- Guides a steel carriage along a rail in a vacuum valve, without grease.
- Datum: the carriage's side face.
- Carriage: a blind hole, 4 mm across and 7.5 mm deep, square to the face.
- Rail: a steel slot 6 mm high that begins 1 mm from the datum, with its floor at 4 mm.
- Play in the slot's height: at most 0.25 mm, as a seal travels close to a wall. It must not bind after a 150 °C bake.
- Load: a share of the moving pack's weight, under 5 N in all. Travel: 50 mm each way.
- No trapped gas.
- 1,600 a year.

Steel on steel would gall in a clean vacuum, so the runner is PEEK, which slides dry and bears the bake.

A turned plug does the job. Its shank is 4.04 mm across and 6 mm long, a light press in the 4 mm hole. The rail's floor shuts it in, so it needs no other fastening.

The head is 5.8 mm across, which gives 0.2 mm of play in the slot. At 150 °C the PEEK grows about 0.03 mm more than the slot, so it stays free. The head stands 3.7 mm out and ends 0.3 mm short of the rail's floor.

A 1.5 mm hole right through vents the space behind the shank. A 1 mm chamfer on the head leads it into the rail.

The part in OpenSCAD (millimetres):

```openscad
// Glide. A vented plug, pressed into the carriage and shut in by the rail.

$fn = 96;

CASE_W = 74;
RIM = 3;
RAIL_H = 6;
LEAD_IN = 1;
CARRIAGE_W = 60;
GLIDE_HOLE = 4;
GLIDE_L = 6;
GLIDE_FIT = 0.04;
GLIDE_VENT = 1.5;
RAIL_PLAY = 0.2;  // along the port axis, which leaves the travelling seal 0.6 clear
SIDE_PLAY = 0.6;  // across the port axis
RAIL_W = CASE_W - 2 * RIM;
GLIDE_D = RAIL_H - RAIL_PLAY;
GLIDE_H = (RAIL_W - SIDE_PLAY - CARRIAGE_W) / 2;

module glide() {
    rotate_extrude()
        polygon([
            [GLIDE_VENT / 2, -GLIDE_L],
            [(GLIDE_HOLE + GLIDE_FIT) / 2, -GLIDE_L],
            [(GLIDE_HOLE + GLIDE_FIT) / 2, 0],
            [GLIDE_D / 2, 0],
            [GLIDE_D / 2, GLIDE_H - LEAD_IN],
            [GLIDE_D / 2 - LEAD_IN, GLIDE_H],
            [GLIDE_VENT / 2, GLIDE_H]
        ]);
}

glide();
```
